The rear half of a reception robot's flared skirt hides the frame between base and waist. Sizes are from the floor midway between the wheels: x sideways, y to the rear, z up.

- Below: a belt cover with its top at z = 267, reaching 212 mm to each side and 232 mm to the rear. Five ribs on it stand up inside the skirt's rim to z = 273.
- Above: the torso enters the skirt from z = 592; there it is about 101 mm in half width and 92 mm deep to the rear.
- In front: the other half, meeting at y = 6. Its six lugs, 10 mm wide, reach behind the seam, 2.1 mm under the outer skin, with M3 threads at y = 17 and z = 318, 442 and 577.
- Two brackets with faces at y = 190 and M4 threads at x = ±100, z = 281.
- Two 4 mm blanking plugs at y = 13, z = 589.
- Indoors, knocked by bags and feet.
- 600 a year.

A large curved shell with seats for lugs and screws, needed 600 times a year, suits injection moulding. ABS takes knocks and paint. The wall is 3 mm, and the piece draws to the rear; the sides lean 2 degrees at the seam so that they release.

The inside runs 0.15 mm off the torso's skin, and the skirt reaches up to z = 625, so the two overlap by 33 mm and no gap shows at the waist. At the sides the top edge dips to about 597 mm.

Two wells sink to a floor whose inner face lies at y = 190, flat on the brackets, with 4.5 mm holes for M4. The screw heads stay below the surface.

At each lug the wall is thinned from inside to about 1.9 mm at the screw, which leaves 0.15 mm over the lug and keeps the outer faces flush. The seats run straight while the skin curves inward, so the wall is thinnest at their rear ends, at y = 23: about 1.7 mm at the lowest pair, 1.4 mm at the middle one and only 1 mm at the top one. There a knock presses the skin onto the lug, which reaches to y = 22. The 3.4 mm screw holes and the plugs' 4 mm holes lie across the draw, so they are drilled afterwards; that saves slides in the mould.

CAD program (FreeCAD, mm):

```python
"""Skirt rear."""

import math

import FreeCAD as App
import Part
from FreeCAD import Vector

X, Y = Vector(1, 0, 0), Vector(0, 1, 0)
SIDES = (1, -1)  # the robot faces -y; its left is +x
FAR = 400  # beyond any cover
CLEAR = {2.2: 2.5, 2.9: 3.2, 3: 3.4, 3.5: 3.9, 4: 4.5, 4.2: 4.5, 5: 5.5, 6: 6.6, 8: 8.4}  # clearance holes
WALL = 3
BOND = 0.15
GAP = 0.3
LEAN = 2
SEAM_Y = 6
DRAFT = 0.6
RIM_Z = 267
BODY = [(250, 219, 234, 237, 2.6, 3.3), (300, 191, 201, 211, 2.6, 3.2), (350, 165, 174, 175, 2.6, 2.9), (400, 144, 155, 145, 2.6, 2.6),
        (450, 128, 140, 124, 2.6, 2.4), (500, 115, 129, 109, 2.6, 2.3), (550, 106, 120, 99, 2.6, 2.2), (600, 101, 115, 92, 2.6, 2.2),
        (650, 101, 114, 90, 2.6, 2.2), (700, 106, 117, 91, 2.6, 2.2), (750, 113, 120, 94, 2.6, 2.2), (800, 120, 123, 98, 2.6, 2.2),
        (850, 125, 128, 101, 2.6, 2.2), (900, 128, 134, 103, 2.6, 2.2), (950, 128, 136, 104, 2.6, 2.2), (1000, 127, 136, 104, 2.6, 2.2)]
SKIRT_TOP = 625
WAIST_NOTCH = [(-46, 640, 0), (-30, 600, 10), (SEAM_Y, 597, 0), (26, 599, 10), (40, 640, 0)]
SKIRT_SCREWS, SKIRT_SCREW_Y, SEAM_PLUG, SEAM_PLUG_D = (318, 442, 577), 17, (13, 589), 4
SKIRT_WELL = (100, 190, 281)
LUG = (2.3, 10)
LUG_DEPTH = 2.1


def pairs(points):
    """Each point and its twin across the middle."""
    return [(s * p[0], *p[1:]) for p in points for s in SIDES]


def rod(at, way, d, length, draft=0.0):
    """A cylinder from a point, or a cone that widens by draft."""
    if draft:
        return Part.makeCone(d / 2, d / 2 + length * math.tan(math.radians(draft)), length, at, way)
    return Part.makeCylinder(d / 2, length, at, way)


def arc_points(width, back, n, z, mid):
    """Half of a rounded-square section, from +x round the back to -x."""
    depth = back - mid
    points = []
    for k in range(17):
        c, s = math.cos(k * math.pi / 16), math.sin(k * math.pi / 16)
        r = (abs(c) ** n + abs(s) ** n) ** (-1 / n)
        x = (width - depth * math.tan(math.radians(LEAN)) * r * s) * r * c
        points.append(Vector(x, mid + depth * r * s, z))
    return points


def spline(points, start, end):
    """A C2 cubic through points at parameters 0, 1, 2..., with the given end derivatives."""
    last = len(points) - 1
    slopes = [start] + [Vector() for _ in points[1:-1]] + [end]
    for _ in range(40):
        for k in range(1, last):
            slopes[k] = ((points[k + 1] - points[k - 1]) * 3 - slopes[k - 1] - slopes[k + 1]) * 0.25
    after = [p + m * (1 / 3) for p, m in zip(points, slopes)]
    before = [p - m * (1 / 3) for p, m in zip(points, slopes)]
    poles = [points[0], after[0]] + [after[k] * 2 - before[k + 1] for k in range(1, last)] + [before[-1], points[-1]]
    curve = Part.BSplineCurve()
    curve.buildFromPolesMultsKnots(poles, [4] + [1] * (last - 1) + [4], [float(k) for k in range(last + 1)], False, 3)
    return curve.toShape()


def hull(inset=0.0):
    """The rear half of the body, inset from the torso's skin; it reaches a little past the seam."""
    wires, mid = [], SEAM_Y - (2 + inset / 4)
    for k, row in enumerate(BODY):
        below, above = BODY[max(k - 1, 0)], BODY[min(k + 1, len(BODY) - 1)]
        width, back = [row[i] - inset * math.hypot(1, (above[i] - below[i]) / (above[0] - below[0])) for i in (1, 3)]
        points = arc_points(width, back, row[5], row[0], mid)
        ends = [Vector(-math.tan(math.radians(LEAN)), s, 0) * (abs(points[8].y - mid) * math.pi / 16) for s in SIDES]
        wires.append(Part.Wire([spline(points, *ends), Part.LineSegment(points[-1], points[0]).toShape()]))
    return Part.makeLoft(wires, True, False, False, 8)


def on_skin(body, start, way):
    """Where a line from outside meets a body, and the outward normal there."""
    inside = body.common(Part.makeLine(start, start + way * FAR))
    point = min((v.Point for v in inside.Vertexes), key=lambda p: (p - start).Length)
    skin = max(body.Faces, key=lambda f: f.Area)
    normal = skin.normalAt(*skin.Surface.parameter(point))
    return point, normal * -math.copysign(1, normal.dot(way))


def skirt_body(w):
    wells = [rod(Vector(x, y + WALL - w, z), Y, 10 + 1.5 * w, 60, 1) for x, y, z in pairs([SKIRT_WELL])]
    return hull(w - WALL - BOND).cut(wells)


def waist_notch():
    points = [Vector(-FAR, y, z) for y, z, _ in WAIST_NOTCH]
    notch = Part.Face(Part.makePolygon(points + points[:1])).extrude(X * (2 * FAR))
    for y, z, r in WAIST_NOTCH:
        if r:
            corner = [e for e in notch.Edges if (e.CenterOfMass - Vector(0, y, z)).Length < 0.01]
            notch = notch.makeFillet(r, corner)
    return notch


def lug_seat(point, normal):
    """A pocket that widens by its draft angle towards the seam."""
    across = Vector(normal.x, 0, normal.z).normalize()
    up = across.cross(Y)
    middle = BOND - LUG_DEPTH - 3
    wires = []
    for depth in (0, 20):
        grow = depth * math.tan(math.radians(DRAFT))
        w, h = 6 / 2 + grow, (LUG[1] + 1) / 2 + grow
        origin = point + Y * (6 - depth)
        corners = [origin + across * (middle + a * w) + up * (b * h) for a, b in ((1, -1), (1, 1), (-1, 1), (-1, -1))]
        wires.append(Part.makePolygon(corners + corners[:1]))
    return Part.makeLoft(wires, True, True)


outer = skirt_body(0)

# place and outward normal of the six screws along the skirt's seams
seam_screws = [on_skin(outer, Vector(s * FAR, SKIRT_SCREW_Y, z), X * -s) for s in SIDES for z in SKIRT_SCREWS]
seam_plugs = [on_skin(outer, Vector(s * FAR, *SEAM_PLUG), X * -s) for s in SIDES]

# the room on the rear side of the body's seam
bottom, front = RIM_Z + 2 * GAP, SEAM_Y + GAP
half = Part.makeBox(2 * FAR, FAR - front, SKIRT_TOP - bottom, Vector(-FAR, front, bottom))

skirt = outer.cut(skirt_body(WALL)).common(half).cut(waist_notch())
skirt = skirt.cut([lug_seat(point, normal) for point, normal in seam_screws])  # seats of the lugs
skirt = skirt.cut([rod(Vector(*point) - Y, Y, CLEAR[4], WALL + 2) for point in pairs([SKIRT_WELL])])
skirt = skirt.cut([rod(point + normal, normal * -1, CLEAR[3], 8) for point, normal in seam_screws])
skirt = skirt.cut([rod(point + normal, normal * -1, SEAM_PLUG_D, 8) for point, normal in seam_plugs])

result = skirt.removeSplitter()
Part.show(result)
```
